- Pivot for the pawl of a fly reel's click. It also stops the pawl and the spring's leg from lifting.
- Datum: the floor the post stands on, and its own axis, 15.7 mm from the reel's shaft.
- Pawl: 1.9 mm thick, with a slot 3.4 mm wide; it swings about 20° either way and can slide 1.2 mm.
- Spring leg: 1.9 mm high. It lies 2.7 to 3.5 mm behind the axis at rest and moves out to about 5 mm.
- An M2 countersunk screw comes up through the floor and stands 2 mm proud.
- Room: the turning spool is 3.3 mm above the floor. A toothed wheel, 17.6 mm across, turns on the shaft.
- Pawl and spring must come out for turning over, with one screwdriver.
- Forces under 20 N; grease, water, some grit.
- 300 a year.

With so little force, size follows from the neighbours. The post is 303 stainless, turned, tapped through and parted in one chucking.

The journal is 3.2 mm across, which gives the slot 0.2 mm of play. It is 2.1 mm long, so pawl and spring keep 0.2 mm of height to move in when the screw is tight. An M2 thread right through takes the full 2 mm of screw, which is turned from outside. A post round all over would miss the need for one screwdriver: with nothing to hold it by, it turns with the screw as soon as the clamping slackens. So the head has a slot 2.2 mm wide and 0.5 mm deep across its top, sawn after parting, in which a coin up to 2 mm thick holds the post. The slot is a little wider than the thread, which keeps its walls whole, and its floor lies 0.5 mm above the screw's tip. The head's thickness leaves 0.4 mm under the slot.

The head does the second job. At 12 mm across it reaches 6 mm from the axis and still covers the spring's leg when the pawl pushes it out to 5 mm. On the other side it passes the toothed wheel with 0.9 mm to spare. It is 0.9 mm thick, and its top stays 0.3 mm below the spool.

CAD program (FreeCAD, mm):

```python
"""Click post. Held by a screw from outside the rear plate, so that the pawl can be renewed or turned over."""

import FreeCAD as App
import Part
from FreeCAD import Vector

M2 = (2, 0.4)
POST_D, POST_L, POST_HEAD_D, POST_HEAD_H = 3.2, 2.1, 12, 0.9  # the head keeps both the pawl and the spring's leg down
COIN_SLOT = (2.2, 0.5)  # width and depth; a coin holds the post while its screw is turned


def headed_post(journal, head):
    """Its shoulder stands on the cavity's floor, at z = 0."""
    shank = Part.makeCylinder(journal / 2, POST_L)
    return shank.fuse(Part.makeCylinder(head / 2, POST_HEAD_H, Vector(0, 0, POST_L)))


height = POST_L + POST_HEAD_H
post = headed_post(POST_D, POST_HEAD_D).cut(Part.makeCylinder(M2[0] / 2, height))
slot = Part.makeBox(
    2 * POST_HEAD_D,
    COIN_SLOT[0],
    COIN_SLOT[1],
    Vector(-POST_HEAD_D, -COIN_SLOT[0] / 2, height - COIN_SLOT[1]),
)
post = post.cut(slot).removeSplitter()

result = post
Part.show(result)
```
